People hit the emergency stop on a service robot's back with a fist, and the plastic shell there is only 2 mm thick. Two standoffs, 135 mm apart in height, carry the blow from a 3 mm backing plate to the robot's steel column. The column's rear face is 25 mm wide, with a 1.5 mm wall; its corners have a 3 mm radius, which leaves a flat of 19 mm. The plate's inner face lies 77.5 mm behind it, and the shell lies directly on the plate; both have 5.5 mm holes at the standoffs. The button sits 38 mm below the upper one and takes a short blow of 300 N. The shell comes off for service. 300 pieces a year.

By leverage the upper standoff takes 300 x 97 / 135 = 216 N. On a 12 mm steel rod that is 2 MPa, so compression doesn't set the diameter. The thread and the weld do: 12 mm leaves 3.5 mm of steel round an M5 thread, and gives a weld 38 mm long on the column's 19 mm flat, with 3.5 mm for the fillet at each side.

I saw it from round S235 bar, which welds readily to the column, and face it to 77.5 mm, since this length sets where the shell lies. Only the outer end is tapped, M5 and 13 mm deep. A 16 mm screw passes 5 mm of shell and plate, and puts 11 mm into the thread. Both ends have a 0.5 mm chamfer. The plain end is welded to the column, so the standoff can't turn when the shell's screw is undone.

The part in CadQuery (millimetres):

```python
"""Back stud."""

import cadquery as cq

TORSO_WALL = 2
BACK_FLAT = 95
STEEL_T = 3
TUBE = 25
STUD_D = 12
PITCH = {3: 0.5, 4: 0.7, 5: 0.8, 6: 1, 10: 1.5, 12: 1.75}


def turned(points):
    """A piece turned about z from its half section, as (radius, z)."""
    return cq.Workplane("XZ").polyline(points).close().revolve(360, (0, 0, 0), (0, 1, 0))


def tapped(d, deep, z, way):
    """The room of a blind tapped hole that enters at z and runs that way; the drill goes three pitches further."""
    core, end = (d - PITCH[d]) / 2, deep + 3 * PITCH[d]
    return turned([(r, z + way * h) for r, h in [(0, 0), (d / 2, 0), (d / 2, deep), (core, deep), (core, end), (0, end + 0.6 * core)]])


POST_TAP = 13


def rod(d, long, *holes):
    piece = cq.Workplane("XY").circle(d / 2).extrude(long).edges("%CIRCLE").chamfer(0.5)
    for hole in holes:
        piece = piece.cut(hole)
    return piece


STUD_LONG = BACK_FLAT - TORSO_WALL - STEEL_T - TUBE / 2

result = rod(STUD_D, STUD_LONG, tapped(5, POST_TAP, STUD_LONG, -1))
```
